Under the steel deck of a winding machine, cables and air hoses run in four parallel looms. Hangers spaced 225 mm apart along them keep them up and apart.

Datum: the deck's underside, above the rearmost loom; x points to the front opening of the base.

- Looms at x = 0, 45, 90 and 135 mm. Each is tied to a bought mount with a 3 mm foot, held by an M6 x 10 screw 16 mm in front of its loom.
- The mounts' seats lie 188 mm below the deck.
- Looms arrive with their plugs fitted and must go in sideways from the front.
- All lines in the machine weigh about 6 kg. Take the whole, 60 N, on one hanger, midway between the outer looms.
- Free room: x from -56 to 185 mm, and down to 254 mm, where a welding supply stands.
- Four per machine, 120 a year.

A closed frame would force the fitter to thread each loom through before its plugs go on. So the hanger is a hook: one leg at the rear, a flat shelf, and a short lip in front. Between lip and deck, 163 mm stays open for the plugs.

It is one strip of S235, 30 mm wide and 4.76 mm thick, laser-cut, bent twice and welded to the deck by the top of its leg. Steel suits that weld, and bending saves joints between leg, shelf and lip.

The load hangs 95 mm in front of the leg. That bends it with 60 x 95 = 5700 N mm; over a section modulus of 113 mm³ this is 50 N/mm², well within S235.

Four M6 threads go straight through the shelf, so the mounts need no nuts. The lip rises 25 mm above the shelf and keeps a loom from sliding out before it is tied.

The model, in CadQuery:

```python
"""Loom hanger. It is open toward the front of the base, so the looms are laid in with their plugs on.

Drawn in the machine's axes, with z up: the brief's datum, on the deck's underside above the rearmost loom, is at x = -235, z = 724.6.
y = 0 is the middle of the strip's width.
"""

import cadquery as cq

PL5 = 4.76
PL25 = 25.4
DECK_Z = 750
MOUNT_SCREW_D = 6
MOUNT_SCREW_X = 16  # from the tie point to the screw
TUBE = 82.55
SKID_Z = 75
LEG_Z = (SKID_Z + TUBE, DECK_Z - PL25)
HANGER_X = (-265, -60)
HANGER_Z = 532
HANGER_W = 30
LANES = {"air": -235, "table": -190, "field": -145, "drives": -100}  # where each loom is tied to the hangers

back, front = HANGER_X
floor = HANGER_Z + PL5

# Sheet with square bends of inside radius PL5
hanger = (
    cq.Workplane("XZ")
    .polyline([
        (back, LEG_Z[1]),
        (back, HANGER_Z),
        (front + PL5, HANGER_Z),
        (front + PL5, HANGER_Z + 30),
        (front, HANGER_Z + 30),
        (front, floor),
        (back + PL5, floor),
        (back + PL5, LEG_Z[1]),
    ])
    .close()
    .extrude(HANGER_W / 2, both=True)
)
hanger = hanger.edges("|Y").filter(lambda e: abs(e.Center().z - floor) < 0.01).fillet(PL5)
hanger = hanger.edges("|Y").edges("<Z").fillet(2 * PL5)

# Tapped holes through the floor, one for each loom's mount
result = (
    hanger.copyWorkplane(cq.Workplane("XY", origin=(0, 0, floor)))
    .pushPoints([(x + MOUNT_SCREW_X, 0) for x in LANES.values()])
    .hole(MOUNT_SCREW_D, PL5)
)
```
